- Outer case of an unattended 60 W tube heater; 4,000 a year; spills, ethanol.
- Datum: mid-width; Y rearward, Z up from the bench, mm. Room: 125 wide, 180 deep.
- Floor plate: underside Z 10; M3 screws at X ±29.5, Y −67.5 and through the back at X ±30, Z 22.
- Hot cup's rim: 77.2 x 53.2, centre Y 21, top Z 104.5. A closed-cell foam sleeve, 5 thick, fits tight round the cup and stands 2 too tall under the case's top.
- Lid axis: Y 56.5, Z 101.5; 2 mm pins, knurled to 2.15 in the middle; lid knuckles fill 0–10 and 24.5–35 each side. 25 N acts 67 above.
- Keypad film: 77.5 x 55.5 x 0.26, sloped 52°, lower edge Y −73.3, Z 50.4. From that edge: keys (−25, 16), (−10.5, 21.5), (−10.5, 10.5), (4, 16), (23, 14); pane 71 x 17 at 38.5; board screws ±39 at 10 and 44, 9.55 deep.
- Back, Z 74: switch 19 x 12.8 at X −18; socket 8, flats 7.2, at X 12.
- Cooler at Z 23–45 breathes through the sides.

One moulding can hold the hinge, the panel and the board, so I mould it in flame-retardant PC-ABS, with a 2.2 mm wall and 1° of draft.

Spills mustn't run in beside the hot cup. A step 3.5 mm high surrounds its rim with 0.2 mm of play a side, and the rim stands 3 mm above the step. That gap alone would still let liquid creep in: the foam sleeve shuts it from below, where the deck squeezes it by 2 mm.

Between the lid's knuckles stand two of 14 mm, with 0.25 mm of play at each end. Their 1.98 mm bores grip the pins by the 2.15 mm knurl, which bites into the plastic.

The film lies in a recess 0.3 mm deep, just below the surface. Under the keys the wall drops another 0.8 mm, so that the film can bend. Hollow slotted bosses carry the board: they stand upright, along the mould's pull, and are cut off on the panel's slope. Two cored posts take inserts for the front floor screws.

Nine slots a side, 3 x 25 mm each, give the cooler about 1,300 mm² of inlet.

CAD program (build123d, mm):

```python
"""Shell."""

from functools import cache
from math import cos, radians, sin, tan
from build123d import *

WIDTH, FRONT, REAR, RIM, DECK = 110, -77, 78, 10, 98
WALL, DRAFT = 2.2, 1
KNEE, SLOPE = 46.5, 52
BOW_R, BOW_Y = 650, 10  # the sides are arcs in plan, widest at BOW_Y
KNEE_R, FRONT_R, REAR_R, DECK_R = 10, 9, 7, 3
VENTS, VENT_PITCH, VENT_W, VENT_H, VENT_Y, VENT_Z = 9, 5.7, 3, 25, 26.5, 46.5  # on both sides
BAY_Y = 21
BAY_GAP = 0.6
LEDGE = 2.5
STEP_Z = 101.5
STEP_PLAY, STEP_R, COLLAR_R = 0.2, 2.5, 0.8  # the shell's step surrounds the hot cup, whose rim is the collar
POSTS = [(-29.5, -67.5), (29.5, -67.5)]  # bosses for the base
POST_D = 8
POST_RIB = 1
INSERT_D = 4
SWITCH_AT = (18, 64)
SOCKET_AT = (-12, 64)
SOCKET_D = 8
SOCKET_FLATS = 7.2
SWITCH_W = 19
SWITCH_H = 12.8
PANEL_UP, OVERLAY_W, OVERLAY_H, LOW_R, HIGH_R, RECESS = 5, 77.5, 55.5, 5, 2, 0.3
WINDOW_Y = 38.5
PANE_W, PANE_H, PANE_R, PANE_T, PANE_LEDGE = 71, 17, 1, 0.5, 2  # shuts the window from behind the overlay
EMBOSS = 0.4
KEYS = {"program": (-25, 16), "up": (-10.5, 21.5), "down": (-10.5, 10.5), "next": (4, 16), "start": (23, 14)}
TACT_H = 9.5
KEY_GAP, KEY_OPENING = 0.15, 5.5  # play of the plunger under the film, and its square opening in the wall
KEYPAD_W, KEYPAD_H, KEYPAD_Y, KEYPAD_DEPTH = 65, 22, 15.5, 1.1  # the unglued film gives into this relief, whose floor stops a hard press
BOARD_DEPTH = TACT_H + KEY_GAP + RECESS - EMBOSS
BOARD_HOLES = [(x, y) for x in (-39, 39) for y in (10, 44)]
BOSS_WALL, BOSS_SLOT, BOSS_SLOT_L, BOSS_AHEAD, BOSS_BELOW = 1.3, 2.25, 8, 2.5, 3  # upright hollow bosses; a screw cuts its thread in both flanks of the slot
PANEL_OPENINGS = [(0, WINDOW_Y, PANE_W - 2 * PANE_LEDGE, PANE_H - 2 * PANE_LEDGE, RECESS + PANE_T), *[(x, y, KEY_OPENING, KEY_OPENING, KEYPAD_DEPTH) for x, y in KEYS.values()]]
HINGE_Y, HINGE_UP, KNUCKLE_R, HINGE_PLAY = 56.5, 3.5, 2.75, 0.25  # so that the lid's wall swings clear of the collar
KNUCKLE_X = (10, 24.5, 35)  # ends of the middle, the shell's and the outer knuckles
PIN_TIGHT = 1.98
BLOCK_W = 71
BLOCK_D = 47
M3_CLEAR = 3.4
SHEET = 2
FLANGE_SCREWS = [(-30, 12), (30, 12)]
LEAN = tan(radians(DRAFT))
KNEE_Y = FRONT + (KNEE - RIM) * LEAN
HINGE_Z = DECK + HINGE_UP
FLOOR = RIM + SHEET
BAY_W, BAY_D = BLOCK_W + 2 * BAY_GAP, BLOCK_D + 2 * BAY_GAP
COLLAR_W, COLLAR_D = BAY_W + 2 * LEDGE, BAY_D + 2 * LEDGE
UP_SLOPE = Vector(0, cos(radians(SLOPE)), sin(radians(SLOPE)))
PANEL = Plane(Vector(0, KNEE_Y, KNEE) + UP_SLOPE * PANEL_UP, (1, 0, 0), (0, -UP_SLOPE.Z, UP_SLOPE.Y))
BACK = Plane((0, REAR, RIM), (-1, 0, 0), (0, 1, LEAN))
HINGE = Plane.YZ.shift_origin((0, HINGE_Y, HINGE_Z))
UP = (Align.CENTER, Align.CENTER, Align.MIN)


@cache
def hull(inset):
    """The shell's body, so far inside its outer face; it runs on down below the rim."""
    with BuildPart() as body:
        with BuildSketch(Plane.YZ) as side:
            crest = KNEE_Y + (DECK - KNEE) / tan(radians(SLOPE))
            Polygon((FRONT - RIM * LEAN, 0), (REAR + RIM * LEAN, 0), (REAR - (DECK - RIM) * LEAN, DECK), (crest, DECK), (KNEE_Y, KNEE), align=None)
            if inset:
                offset(amount=-inset, kind=Kind.INTERSECTION)
            fillet(side.vertices().sort_by(Axis.Y)[2], KNEE_R - inset)
        extrude(amount=WIDTH, both=True)
        for way in (1, -1):
            with Locations((way * (WIDTH / 2 - BOW_R), BOW_Y)):
                Cone(BOW_R - inset + RIM * LEAN, BOW_R - inset - DECK * LEAN, DECK + RIM, rotation=(0, 0, 90), align=UP, mode=Mode.INTERSECT)
        corners = [e for f in body.faces().filter_by(GeomType.CONE) for e in f.edges() if e.bounding_box().size.Z > 1]
        fillet([e for e in corners if e.center().Y < 0], FRONT_R - inset)
        fillet([e for e in corners if e.center().Y > 0], REAR_R - inset)
        fillet(body.faces().sort_by(Axis.Z)[-1].edges(), DECK_R - inset)
    return body.part


def overlay_outline(grow=0):
    with BuildSketch() as outline:
        with Locations((0, OVERLAY_H / 2)):
            Rectangle(OVERLAY_W + 2 * grow, OVERLAY_H + 2 * grow)
        fillet(outline.vertices().group_by(Axis.Y)[0], LOW_R + grow)
        fillet(outline.vertices().group_by(Axis.Y)[-1], HIGH_R + grow)
    return outline.sketch


def vent_openings():
    with BuildPart() as cuts:
        with BuildSketch(Plane.YZ), Locations((VENT_Y, VENT_Z)), GridLocations(VENT_PITCH, 0, VENTS, 1):
            SlotOverall(VENT_H, VENT_W, rotation=90)
        extrude(amount=WIDTH, both=True)
    return cuts.part


def socket_section(grow=0):
    with BuildSketch() as section:
        Circle(SOCKET_D / 2 + grow)
        Rectangle(SOCKET_FLATS + 2 * grow, 2 * SOCKET_D, mode=Mode.INTERSECT)
    return section.sketch


def rear_openings():
    with BuildPart() as cuts:
        with BuildSketch(BACK.offset(1)):
            with Locations(SWITCH_AT):
                Rectangle(SWITCH_W + 0.2, SWITCH_H + 0.2)
            with Locations(SOCKET_AT):
                add(socket_section(0.1))
            with Locations(*FLANGE_SCREWS):
                Circle(M3_CLEAR / 2)
        extrude(amount=-WALL - 1.1)
    return cuts.part


def board_boss():
    """About the point where its screw enters."""
    with BuildPart() as boss:
        for wall, taper, mode in ((BOSS_WALL, -DRAFT / 2, Mode.ADD), (0, DRAFT / 2, Mode.SUBTRACT)):
            with BuildSketch(Plane.XY.offset(-BOSS_BELOW)), Locations((0, -BOSS_AHEAD)):
                SlotOverall(BOSS_SLOT_L + 2 * wall, BOSS_SLOT + 2 * wall, rotation=90)
            extrude(amount=2 * BOARD_DEPTH, taper=taper, mode=mode)
        split(bisect_by=Plane((0, 0, 0), z_dir=PANEL.z_dir))
    return boss.part


boss = board_boss()
with BuildPart() as shell:
    add(hull(0))
    split(bisect_by=Plane.XY.offset(RIM))
    add(hull(WALL), mode=Mode.SUBTRACT)
    # the step round the collar
    with BuildSketch(Plane.XY.offset(DECK)), Locations((0, BAY_Y)):
        RectangleRounded(COLLAR_W + 2 * LEDGE, COLLAR_D + 2 * LEDGE, STEP_R)
    extrude(amount=STEP_Z - DECK, taper=DRAFT)
    fillet(shell.faces().sort_by(Axis.Z)[-1].edges(), 0.5)
    with BuildSketch(Plane.XY.offset(STEP_Z)), Locations((0, BAY_Y)):
        RectangleRounded(COLLAR_W + 2 * STEP_PLAY, COLLAR_D + 2 * STEP_PLAY, COLLAR_R)
    extrude(amount=DECK - WALL - STEP_Z, taper=-DRAFT, mode=Mode.SUBTRACT)
    # hinge knuckles
    knuckle_x, knuckle_l = (KNUCKLE_X[0] + KNUCKLE_X[1]) / 2, KNUCKLE_X[1] - KNUCKLE_X[0] - 2 * HINGE_PLAY
    with BuildSketch(HINGE.offset(knuckle_x), HINGE.offset(-knuckle_x)):
        Circle(KNUCKLE_R)
        Trapezoid(2 * (KNUCKLE_R + HINGE_UP * LEAN), HINGE_UP, 90 - DRAFT, align=(Align.CENTER, Align.MAX))
        Circle(PIN_TIGHT / 2, mode=Mode.SUBTRACT)
    extrude(amount=knuckle_l / 2, both=True)
    with BuildSketch(Plane.XY.offset(DECK - WALL)), Locations((knuckle_x, HINGE_Y), (-knuckle_x, HINGE_Y)):
        SlotOverall(knuckle_l - 3, 2)
    extrude(amount=3, taper=DRAFT, mode=Mode.SUBTRACT)
    # cored posts for the base, each on a rib to the front wall, and bosses for the board
    with BuildPart():
        with BuildSketch(Plane.XY.offset(FLOOR)), Locations(*POSTS):
            Rectangle(POST_RIB, POST_D + 0.5, align=(Align.CENTER, Align.MAX))
        extrude(amount=KNEE, taper=-DRAFT / 2)
        with Locations(*[(x, y, FLOOR) for x, y in POSTS]):
            Cone(POST_D / 2, (POST_D + KNEE * LEAN) / 2, KNEE, align=UP)
            Cone(INSERT_D / 2, (INSERT_D - KNEE * LEAN) / 2, KNEE, align=UP, mode=Mode.SUBTRACT)
        with Locations(*[PANEL.from_local_coords((x, y, -BOARD_DEPTH)) for x, y in BOARD_HOLES]):
            add(boss)
        add(hull(WALL - 0.5), mode=Mode.INTERSECT)
    # the overlay's recess, the keypad's relief, the pane's rebate, and openings for the display and the keys
    with BuildSketch(PANEL.offset(-RECESS)):
        add(overlay_outline(0.2))
    extrude(amount=RECESS + 0.1, taper=-SLOPE - 3, mode=Mode.SUBTRACT)
    with BuildSketch(PANEL.offset(-KEYPAD_DEPTH)), Locations((0, KEYPAD_Y)):
        RectangleRounded(KEYPAD_W, KEYPAD_H, 2)
    extrude(amount=KEYPAD_DEPTH, taper=-SLOPE - 3, mode=Mode.SUBTRACT)
    with BuildSketch(PANEL.offset(-RECESS - PANE_T)), Locations((0, WINDOW_Y)):
        RectangleRounded(PANE_W + 0.4, PANE_H + 0.4, PANE_R)
    extrude(amount=RECESS + PANE_T, taper=-SLOPE - 3, mode=Mode.SUBTRACT)
    with BuildSketch(PANEL):
        for x, y, w, h, _ in PANEL_OPENINGS:
            with Locations((x, y)):
                Rectangle(w, h)
    extrude(amount=-WALL - 0.1, mode=Mode.SUBTRACT)
    add([vent_openings(), rear_openings()], mode=Mode.SUBTRACT)

result = shell.part
```
